A therapy glove bends the hand by lengthening small air chambers above a flexible strip. This chamber sits on the back of the hand, where the strip rests straight.

- It spans two soft arches, each 8 mm long, with middles 23 mm apart and 15 mm between faces. The arches are bored 10.3 mm on an axis 13 mm above the middle of the 1.8 mm strip.
- In each arch a hollow coupler points into the gap: 9.8 mm shank from 0.7 to 5 mm off the arch's middle, then a 10.6 mm barb to 7 mm. The chamber must seal there without glue and be replaceable by hand.
- Air from -60 to +100 kPa.
- The strip bends from 7° back to 20° curled.
- Torque about the strip, before losses: at least 0.12 N m at full vacuum and 0.20 N m at full pressure.
- Width up to 22 mm, clear of the strip.
- Yearly need: 100,000.

Torque sets the diameter. Crests of 19 mm and roots of 12.5 mm, with a 0.4 mm wall, give a mean inside diameter of 15 mm and 175 mm² of working area. At a 13 mm lever that makes 0.137 N m at -60 kPa and 0.228 N m at 100 kPa. The crests clear the strip by 2.6 mm.

At 20° the axis lengthens by 13 × 0.35 = 4.5 mm. Five folds share it, 0.9 mm each on a pitch of 2.9 mm.

Soft LDPE with 18% vinyl acetate (EVA, 40 MPa) folds easily and stretches over a barb. Plain LDPE won't do: at about 200 MPa its folds would be five times as stiff. I blow mould it, because no core could be drawn out of the folds.

Each plain neck is 10 mm outside and bored to 9.2 mm. On the 9.8 mm shank it grows to 10.6 mm, so the 10.3 mm arch squeezes it tight. The necks end 0.9 mm from the arches' middles, which makes the piece 21.2 mm long. Samples must prove the wall at the crests.

CAD program (CadQuery, mm):

```python
"""Root bellows."""

import cadquery as cq

ARCH_L = 8
GAP = 15
PITCH = ARCH_L + GAP
CREST_D, ROOT_D, FOLDS = 19, 12.5, 5
CREST_W, FOLD_LAND, FOLD_GAP = 0.85, 0.3, 0.3
BELLOWS_WALL, NECK_D, NECK_X = 0.4, 10, 0.9  # a neck ends so far from the middle of its arch


def bellows_skin(inside=False):
    """The outline of the outer or the inner skin of a bellows, from neck to neck, about its middle."""
    first, fold, wall = ARCH_L / 2 + FOLD_GAP, (GAP - 2 * FOLD_GAP) / FOLDS, BELLOWS_WALL * inside
    land, crest = (CREST_W, FOLD_LAND) if inside else (FOLD_LAND, CREST_W)
    roots = [NECK_D, *[ROOT_D] * (FOLDS - 1), NECK_D]
    rings = [(NECK_X, NECK_D)]
    for k in range(FOLDS):
        run = first + k * fold
        rings += [
            (run + land / 2, roots[k]),
            (run + fold / 2 - crest / 2, CREST_D),
            (run + fold / 2 + crest / 2, CREST_D),
            (run + fold - land / 2, roots[k + 1]),
        ]
    rings += [(PITCH - NECK_X, NECK_D)]
    return [(run - PITCH / 2, d / 2 - wall) for run, d in rings]


bellows = (
    cq.Workplane("XY")
    .polyline(bellows_skin() + bellows_skin(inside=True)[::-1])
    .close()
    .revolve(360, (0, 0, 0), (1, 0, 0))
)

result = bellows
```
